A hollow motor shaft carries a gear component at one end and a brake hub with an encoder ring at the other. Each stack needs a removable clamp at its end.

- Shaft thread: M19 × 0.5, from 0.9 to 3 mm beyond the face to be clamped.
- Clamp force: 1,000 N, against a working thrust of about 110 N that changes direction.
- Room at the tighter end: a 22.5 mm bore, 3.5 mm long, reached through a 24 mm opening.
- Tightened from the end only; nothing can reach the side.
- Runs at 1,500 rpm.
- 720 a year.

There is no room for a spanner round the outside, so the drive has to be in the end face. I cut two crossing grooves, 2.5 mm wide and 1 mm deep, which give four slots for a tubular key.

The outside is 22 mm, leaving 0.25 mm all round in the bore. At 3 mm thick the nut ends level with the shaft and has 2 mm of metal under the slots. The 2.1 mm of shaft thread engages about four turns.

Inside its broken edge, the clamping ring between 19 and 21.6 mm has 83 mm², so 1,000 N presses with about 12 MPa. That is mild enough for free-cutting steel, which suits 720 small turned and screw-cut parts a year. The outer edges are broken by 0.2 mm, so they do not catch on the way in.

CAD program (OpenSCAD, mm):

```openscad
// Lock nut. It clamps with 1000 N, nine times the largest thrust of a wave generator. A tubular key takes it by four slots.

$fn = 96;
eps = 0.01;

shaft_end_d = 19;
// M19 x 0.5 at each end of the input shaft, set to 4 Nm with thread locker
nut_d = 22;
nut_t = 3;
nut_slot = [2.5, 1];  // wide, deep
nut_chamfer = 0.2;

// A half section of (radius, z), chamfered at its outer corners.
module lock_nut_profile(bore = shaft_end_d) {
    polygon([
        [bore / 2, 0],
        [nut_d / 2 - nut_chamfer, 0],
        [nut_d / 2, nut_chamfer],
        [nut_d / 2, nut_t - nut_chamfer],
        [nut_d / 2 - nut_chamfer, nut_t],
        [bore / 2, nut_t]
    ]);
}

module lock_nut() {
    difference() {
        rotate_extrude() lock_nut_profile();
        for (a = [0, 90])
            rotate([0, 0, a])
                translate([-nut_d, -nut_slot[0] / 2, nut_t - nut_slot[1]])
                    cube([2 * nut_d, nut_slot[0], nut_slot[1] + eps]);
    }
}

lock_nut();
```
